A vertical tool shaft on a robot is stopped at both ends of its stroke by a ring fixed on it. Each robot has two, so 1,600 are needed a year.

- Shaft: hardened, 20 mm h7. It must not be drilled or marked, and the ring's place is set at assembly.
- The upper ring lands on a steel tube of 20.6 mm bore and 23.5 mm outside diameter.
- The lower ring meets a rubber ring of 23 mm bore and 44 mm outside diameter.
- Steady load along the shaft: 383 N, from the lift motor's peak thrust and the weight.
- If the control fails, the shaft can run into either stop at 1.1 m/s. It and its payload weigh 7 kg, and the turning nut, pulleys and rotor count as about 14 kg more.
- The upper ring sits flush with the shaft's top end.
- The ring turns with the shaft, near hands and hoses, so nothing may stick out.
- Dry rooms, wiped clean.

A hardened shaft that can't be drilled leaves clamping. The collar is slit once, 1.5 mm wide, and two M4 screws of class 12.9 close it. Tightened to 4 N m each screw pulls about 4 / (0.2 × 0.004) = 5,000 N. At a friction of 0.12 the two sides hold at least 2 × 0.12 × 2 × 5,000 = 2,400 N, more than six times the steady load.

The grip doesn't hold a run into the stop at full speed. That carries ½ × 21 × 1.1² = 12.7 J, and against the motor's push and the weight the ring can slip 12.7 / (2,400 − 383) = 0.0063 m, or 6.3 mm. The upper ring has only its own 18 mm before it leaves the shaft, which then falls with its payload. A 12 mm ring with one screw at 3 N m would hold 900 N, slip 12.7 / (900 − 383) = 0.025 m, or 25 mm, and come off. Here 11.7 mm stay on the shaft, and the middle between the screws, 9 mm up, stays with them, so the ring keeps its grip. After such a blow the ring is set and tightened again before the robot runs, since a second one could push it off.

The screws set the size. They lie 14.5 mm from the axis, outside the bore, and their heads sink into 7.5 mm counterbores inside the 40 mm outline. They are 8.5 mm apart, and a height of 18 mm leaves 1 mm above, between and below the counterbores. That takes 6 mm more off the stroke at each end than a 12 mm ring.

The flat ends cover the tube's rim and most of the rubber ring. Their edges have 0.5 mm chamfers.

C45 bar is turned and bored, then slit and drilled. Nickel keeps it clean. The same piece serves both ends.

The model, in CadQuery:

```python
"""Collar. Slit on +X; its two screws come in from -Y."""

import cadquery as cq

LEAD_IN = 0.5
CLEAR = {3: 3.4, 4: 4.5, 5: 5.5, 6: 6.6}
SHAFT_D = 20
STOP_COLLAR_D = 40
STOP_COLLAR_H = 18
SLIT = 1.5
CLAMP_AT = 14.5
CLAMP_PITCH = 8.5  # between the two M4 screws, class 12.9, tightened to 4 N m
CLAMP_SEAT = 4
CLAMP_BORE = 7.5
CLAMP_PLACES = [(CLAMP_AT, (STOP_COLLAR_H + i * CLAMP_PITCH) / 2) for i in (-1, 1)]

collar = (
    cq.Workplane("XY")
    .circle(STOP_COLLAR_D / 2)
    .circle(SHAFT_D / 2)
    .extrude(STOP_COLLAR_H)
    .edges("%CIRCLE")
    .chamfer(LEAD_IN)
    .cut(cq.Workplane("XY").box(STOP_COLLAR_D, SLIT, STOP_COLLAR_H, centered=(False, True, False)))
)

for diameter, depth in ((CLAMP_BORE, STOP_COLLAR_D), (CLEAR[4], -CLAMP_SEAT), (4, -STOP_COLLAR_D)):
    collar = collar.cut(
        cq.Workplane("XZ", origin=(0, -CLAMP_SEAT, 0))
        .pushPoints(CLAMP_PLACES)
        .circle(diameter / 2)
        .extrude(depth)
    )

result = collar
```
